The front skirt of a cleaning robot carries a touch-sensitive edge. Something stiff must back the thin skirt when the robot runs into an obstacle. Heights are above the floor; "ahead" is measured from the rear axle.

1. At 65 mm height the skirt's inner face starts 482 mm ahead on the centreline. It runs back each side in tangent arcs: radius 450 mm to a heading of 14°, 62 mm to 24°, 257 mm to 66°.
2. A ledge inside the skirt, 140 mm wide, needs support at 65 mm height.
3. Two upright 4.76 mm steel stays come down 85 mm either side of the centreline, from 448 to 470 mm ahead. Each ends at 64.8 mm height in a tenon 12 mm long.
4. Two 25 mm steel box rails lie 184.5 mm either side. Their undersides are at 200.6 mm and their front ends 360 mm ahead.
5. A caster sweeps a radius of 69 mm about a point 380 mm ahead.
6. Push: 555 N. Quantity: 1,500 a year.

A flat horseshoe, cut by laser from 4.76 mm S235, follows the skirt with 0.6 mm of play and lies on edge to the push. Its top is at 64.8 mm, just under the skirt's ledge.

It is 28 mm wide, which leaves more than 4 mm to the caster's sweep. Between the stays the span is 170 mm: 555 × 170 / 4 = 23,600 N mm, over 4.76 × 28² / 6 = 622 mm³, gives 38 MPa.

The stays' tenons drop into two slots, with 0.25 mm of play, and are welded there. At each end a leg is bent up from the same sheet and leans inward to the underside of the side rail, so the ends need no separate brackets.

These legs are thin in the direction of travel. The stays must hold the bar against a frontal push, and knocks at the corners are to be tested.

CAD program (CadQuery, mm):

```python
"""Bumper bar. A horseshoe behind the safety edge; its ends are bent up to the side rails."""

from math import cos, radians, sin, tan
import cadquery as cq

FLOOR, PLATE = 6.35, 4.76  # stock gauges
NOSE_Y = -475
PLAN = [(448, 14), (60, 24), (255, 46), (255, 66), (490, 90.5), (1100, 98), (295, 135), (200, 168)]
HEM_Z = 57
SKIRT_Z = 224
WAIST_Z = 232
LEAN = 2
SKIRT_FLARE = 5
WALL = 3.5
BASE_LOW = WAIST_Z - FLOOR
RAIL = 25
RAIL_X = 184.5
TENON_PLAY = 0.25
BUMPER_Z, BUMPER_WIDE, BUMPER_END_Y, BUMPER_LEG = 60, 28, -344, (204, 228)
STAY_X, STAY_FOOT = 85, (-470, -448)


def outline(nose, arcs, inset, z):
    x, y, heading, half = 0, nose + inset, 0, []
    for r, end in [*arcs, (None, 180)]:
        r = r - inset if r else x / sin(radians(heading))
        cx, cy = x - r * sin(radians(heading)), y + r * cos(radians(heading))
        half.append([(cx + r * sin(radians(a)), cy - r * cos(radians(a))) for a in (heading, (heading + end) / 2, end)])
        (x, y), heading = half[-1][-1], end
    other = [[(-u, v) for u, v in arc[::-1]] for arc in half[::-1]]
    whole = [[other[-1][0], half[0][0], half[0][2]], *half[1:-1], [half[-1][0], half[-1][2], other[0][2]], *other[1:-1]]
    wire = cq.Workplane("XY", origin=(0, 0, z)).moveTo(*whole[0][0])
    for _, middle, end in whole:
        wire = wire.threePointArc(middle, end)
    return wire.close()


def skirt_level(z, inset):
    flare = SKIRT_FLARE * (SKIRT_Z - z) / (SKIRT_Z - HEM_Z)
    arcs = [(r + flare * {490: 2.4, 1100: 26}.get(r, 0), heading) for r, heading in PLAN]
    return outline(NOSE_Y - flare, arcs, inset + (z - WAIST_Z) * tan(radians(LEAN)), z)


(near, far), top, root = BUMPER_LEG, BASE_LOW - RAIL, BUMPER_END_Y - 16

# the horseshoe
outer, inner = [skirt_level(BUMPER_Z + PLATE, WALL + 0.6 + wide).extrude(-PLATE) for wide in (0, BUMPER_WIDE)]
behind = cq.Workplane("XY").center(0, root + 350).rect(700, 700).extrude(BUMPER_Z + 10)
bar = outer.cut(inner).cut(behind)

# the bent ends, with an inside radius of one thickness
leg = (
    cq.Workplane("YZ")
    .moveTo(root - 6, BUMPER_Z)
    .lineTo(BUMPER_END_Y - 2 * PLATE, BUMPER_Z)
    .tangentArcPoint((BUMPER_END_Y, BUMPER_Z + 2 * PLATE), relative=False)
    .lineTo(BUMPER_END_Y, top)
    .lineTo(BUMPER_END_Y - PLATE, top)
    .lineTo(BUMPER_END_Y - PLATE, BUMPER_Z + 2 * PLATE)
    .tangentArcPoint((BUMPER_END_Y - 2 * PLATE, BUMPER_Z + PLATE), relative=False)
    .lineTo(root - 6, BUMPER_Z + PLATE)
    .close()
    .extrude(300)
)
leg = leg.intersect(
    cq.Workplane("XZ")
    .polyline([(near, 0), (far, 0), (far, 85), (RAIL_X + 9, top), (RAIL_X - 9, top), (near, 85)])
    .close()
    .extrude(500)
)
bar = bar.union(leg).union(leg.mirror("YZ"))

# slots for the tenons of the stays
slots = (
    cq.Workplane("XY")
    .pushPoints([(x, sum(STAY_FOOT) / 2) for x in (STAY_X, -STAY_X)])
    .rect(PLATE + TENON_PLAY, STAY_FOOT[1] - STAY_FOOT[0] - 10 + TENON_PLAY)
    .extrude(BUMPER_Z + 10)
)

result = bar.cut(slots)
```
